Design the roller that keeps a hospital container's corner off walls and door frames.

- Datum: the roller's upright axis, at the underside of the plate above it.
- It turns on a fixed stainless bush, 19.8 mm in diameter. The space between that plate and the bush's flange is 34.6 mm high.
- The container's bumper tubes lie just above, with outer faces 22 mm from the axis in both directions. The roller must touch a wall at least 15 mm before they do.
- Overall container width limits the roller's reach to 45 mm from the axis.
- Sideways knocks: taken as 1 kN.
- It is washed after every trip and gets no lubricant.
- It must not mark painted walls.
- Yearly need: 160.

Water, no grease and painted walls all point to a plastic roller. Acetal takes up little water, slides dry on stainless steel and can run directly on the bush, so there is no bearing to rust. White material leaves no dark marks.

The diameter is 80 mm. The roller then stands 18 mm proud of the tubes and stays 5 mm inside the width limit. A 20 mm bore leaves 0.2 mm of play on the bush, and a height of 34 mm leaves 0.6 mm in its space.

A 1 kN knock presses on the bush with 1,000 / (20 × 34) = 1.5 MPa, which is low for acetal. The upright edges of door frames and of steps in a wall meet the roller's round face, 40 mm in radius, which turns and rides over them instead of catching. Both outer edges, top and bottom, have a 6 mm radius, so that no sharp rim scores the wall when the container leans.

It is turned from rod in two set-ups. At 160 a year an injection mould wouldn't pay, and a solid section this thick would mould badly.

The model, in build123d:

```python
"""Corner roller."""

from functools import cache
from build123d import *

CORNER_D = 80
CORNER_H = 34


def figure(*corners, plane=Plane.XY):
    """A closed sketch; a corner given as (x, y, r) is rounded."""
    with BuildSketch() as sketch:
        with BuildLine():
            Polyline(*[corner[:2] for corner in corners], close=True)
        make_face()
        for corner in corners:
            if len(corner) == 3:
                fillet(sketch.vertices().sort_by_distance((*corner[:2], 0))[0], corner[2])
    return plane * sketch.sketch


def spin(*profile):
    """Revolves a profile of (radius, z) about z."""
    revolve(figure(*profile, plane=Plane.XZ), Axis.Z)


@cache
def make_corner_roller():
    r = CORNER_D / 2
    with BuildPart() as roller:
        spin((10, 0), (r, 0, 6), (r, -CORNER_H, 6), (10, -CORNER_H))
    return roller.part


result = make_corner_roller()
```
